Design the ball-ended pin between a gripper's post and its suction cup. All distances are from the ball's centre, along the pin.

The ball sits between two aluminium jaws, each 13 mm wide, with spherical seats of 22 mm diameter. The pin has to tilt 20 degrees any way without its neck touching them. At 25 mm out is the flat face of the cup's holder, an aluminium block with an M10 × 1.25 thread 16 mm deep. The pin must seat firmly on that face and be tightened with an open spanner. The cup's axis is at 48 mm, and the cup pulls across the pin with up to 380 N.

The ball is reset many times over the years, in glass dust. 240 a year, six per gripper.

Tilt wants a thin neck and the cup's pull a thick one. At 10.5 mm, with a 1.5 mm blend, the neck meets the ball 33 degrees from the axis. The jaws' edges lie at 54 degrees, so about 21 degrees remain.

At the neck's root the pull acts 38 mm away: 14.6 N m over 114 mm³ is 128 MPa. The 8.2 mm relief behind the thread is the weakest place: 380 N × 23 mm over 54 mm³ gives 161 MPa, even without help from the seated collar. Stainless 303 yields at about 240 MPa, stands up to dust and resetting, and turns easily.

A 15 mm collar, 5 mm long, seats on the holder's face, and the relief lets it sit flat. Two flats on it take a 13 mm spanner. The shank is 14 mm long, so it does not bottom in the 16 mm thread.

Thread, neck and the back of the ball are turned in one chucking, so they run true.

CAD program (OpenSCAD, mm):

```openscad
// Ball pin.

$fn = 96;

BALL_D = 22;
NECK_D = 10.5;
NECK_BLEND = 1.5;
BALL_FACE = 10;
PIN_COLLAR = 15;
PIN_COLLAR_L = 5;
PIN_FLATS = 13;
PIN_THREAD = 14;
PIN_RELIEF = 2.15;
PIN_RELIEF_D = 8.2;
HOLDER_Y0 = 25;
BOTH = [-1, 1];

// From the neck's collar end to the tip of the thread.
function ball_pin_shank() =
    let (collar = HOLDER_Y0 - PIN_COLLAR_L, tip = HOLDER_Y0 + PIN_THREAD)
    [
        [NECK_D / 2, collar - (PIN_COLLAR - NECK_D) / 2],
        [PIN_COLLAR / 2, collar],
        [PIN_COLLAR / 2, HOLDER_Y0],
        [PIN_RELIEF_D / 2, HOLDER_Y0],
        [PIN_RELIEF_D / 2, HOLDER_Y0 + PIN_RELIEF],
        [5, HOLDER_Y0 + PIN_RELIEF],
        [5, tip - 1],
        [4, tip]
    ];

function arc(c, r, a0, a1, n) =
    [for (i = [0:n]) let (a = a0 + (a1 - a0) * i / n) c + r * [cos(a), sin(a)]];

BALL_END = -sqrt(pow(BALL_D, 2) - pow(BALL_FACE, 2)) / 2;

// Centre of the blend, tangent to the ball and the neck
blend_x = NECK_D / 2 + NECK_BLEND;
blend_y = sqrt(pow(BALL_D / 2 + NECK_BLEND, 2) - pow(blend_x, 2));
blend_a = atan2(blend_y, blend_x);

module section() {
    polygon(concat(
        arc([0, 0], BALL_D / 2, atan2(BALL_END, BALL_FACE / 2), blend_a, 48),
        arc([blend_x, blend_y], NECK_BLEND, 180 + blend_a, 180, 16),
        ball_pin_shank(),
        [[0, HOLDER_Y0 + PIN_THREAD], [0, BALL_END]]
    ));
}

module pin() {
    difference() {
        rotate_extrude() section();
        for (side = BOTH)
            translate([side * (PIN_FLATS + PIN_COLLAR) / 2, 0, HOLDER_Y0])
                cube([PIN_COLLAR, PIN_COLLAR, 3 * PIN_COLLAR_L], center = true);
    }
}

pin();
```
